The two fingers of a toy robot's claw turn on parallel pins 10 mm apart, and they must open and close together through 55°, by equal angles in opposite directions. This gear sits on top of each pin and links them. The pin's end is square, 4.95 mm across flats with corners rounded to 5.9 and ribs to 5.1, and stands 9.45 mm above a collar. Beside one pin is a beam, its side face 5.1 mm from the pin's axis and its lower edge 9.55 mm above the collar while the robot's arm hangs straight down. Swung back by its full 25°, the arm lifts the claw by 1.9 mm, so that this edge comes down to 7.7 mm above the collar. Children set the claw by hand, with about 15 N mm in normal use and more when one finger is forced. It runs dry, and 80,000 a year are needed.

Equal gears on a 10 mm centre distance need a 10 mm pitch diameter. Eight teeth of module 1.25 give that, coarse enough to survive a forced finger. Tips at 6.1 mm and roots at 3.7 leave 0.2 mm of clearance.

Eight is also a multiple of four, so the pinion fits its square pin in any quarter turn with the teeth in the same place, and the bore's corners lie under teeth. The thinnest wall there is still only about 0.75 mm, which calls for a tough plastic: acetal, which also slides well enough on itself at this slow pace.

The pinion is 9.8 mm high for a long grip on the pin, so its top reaches past the beam's lower edge, by 2.1 mm with the arm swung back. Full teeth are therefore kept to the middle 4.6 mm, and end 0.5 mm below that edge. Above and below, they are cut back to 4.9 mm radius, 0.2 mm clear of the beam. Both ends are alike.

The part in build123d (millimetres):

```python
"""Claw pinion. Full teeth round its waist only, so that it clears the beam beside it. z = 0 is the middle of its height, 4.9 above the pin's collar."""

from math import acos, cos, degrees, pi, radians, sin, tan
from build123d import *

GRID = 10
BEAM = 9.8
AXLE_FLATS, AXLE_D, AXLE_TIGHT = 5, 5.9, 0.01
LEAD_IN = 0.4
KIT_MODULE, PRESSURE_ANGLE = 1.25, 25
CLAW_TEETH, CLAW_TIP_R, CLAW_ROOT_R, CLAW_BACKLASH = 8, 6.1, 3.7, 0.4
CLAW_FLANGE_R, CLAW_TOOTH_W = 4.9, 4.6
MODULE = 0.5
BACKLASH = 0.1


def polar(r, angle):
    return r * cos(radians(angle)), r * sin(radians(angle))


def turned(*profile):
    """A solid of revolution about z through the points (r, z)."""
    with BuildPart() as body:
        with BuildSketch(Plane.XZ):
            Polygon(*profile, align=None)
        revolve(axis=Axis.Z)
    return body.part


def square_section():
    """The square hole with round corners that locks an axle."""
    with BuildSketch() as section:
        Circle((AXLE_D - AXLE_TIGHT) / 2)
        Rectangle(AXLE_FLATS, AXLE_FLATS, mode=Mode.INTERSECT)
    return section.sketch


def axle_hole(start, end):
    """A square hole along z with a lead-in at each mouth."""
    r = AXLE_FLATS / 2 - 0.2
    with BuildPart() as hole:
        with BuildSketch(Plane.XY.offset(start)):
            add(square_section())
        extrude(amount=end - start)
        add(turned((0, start), (r + 1.5 * LEAD_IN, start), (r, start + 1.5 * LEAD_IN), (r, end - 1.5 * LEAD_IN), (r + 1.5 * LEAD_IN, end), (0, end)))
    return hole.part


def half_tooth(r, teeth, module, backlash):
    """Half the angle of an involute tooth at the radius r, in degrees."""
    pressure = radians(PRESSURE_ANGLE)
    pitch_r = module * teeth / 2
    roll = acos(min(pitch_r * cos(pressure) / r, 1))
    return degrees((pi * module - backlash) / 4 / pitch_r + tan(pressure) - pressure - tan(roll) + roll)


def toothed_outline(teeth, flank):
    """Teeth round z, the first on +x. flank: (radius, half angle) at the root, and at three points of the involute."""
    with BuildSketch() as outline:
        with BuildLine():
            for k in range(teeth):
                middle, step = 360 * k / teeth, 360 / teeth
                rise, fall = ([polar(r, middle + s * half) for r, half in flank] for s in (-1, 1))
                for side in (rise, fall):
                    Line(side[0], side[1])
                    ThreePointArc(*side[1:])
                Line(rise[-1], fall[-1])
                Line(fall[0], polar(flank[0][0], middle + step - flank[0][1]))
        make_face()
    return outline.sketch


def involute_flank(teeth, module, backlash, root_r, tip_r):
    start = max(module * teeth / 2 * cos(radians(PRESSURE_ANGLE)), root_r + 0.25 * module)
    points = [(r, half_tooth(r, teeth, module, backlash)) for r in (start, (start + tip_r) / 2, tip_r)]
    return [(root_r, max(points[0][1], half_tooth(root_r, teeth, module, backlash))), *points]


def spur_outline(teeth, module=MODULE, backlash=BACKLASH, root_r=None, tip_r=None):
    pitch_r = module * teeth / 2
    return toothed_outline(teeth, involute_flank(teeth, module, backlash, root_r or pitch_r - 1.2 * module, tip_r or pitch_r + 0.95 * module))


with BuildPart() as pinion:
    with BuildSketch():
        add(spur_outline(CLAW_TEETH, KIT_MODULE, CLAW_BACKLASH, CLAW_ROOT_R, CLAW_TIP_R))
    extrude(amount=BEAM / 2, both=True)
    for s in (-1, 1):
        waist, end = s * CLAW_TOOTH_W / 2, s * BEAM / 2
        add(turned((CLAW_FLANGE_R, waist), (GRID, waist), (GRID, end), (CLAW_FLANGE_R - 0.1, end)), mode=Mode.SUBTRACT)
    add(axle_hole(-BEAM / 2, BEAM / 2), mode=Mode.SUBTRACT)

result = pinion.part
```
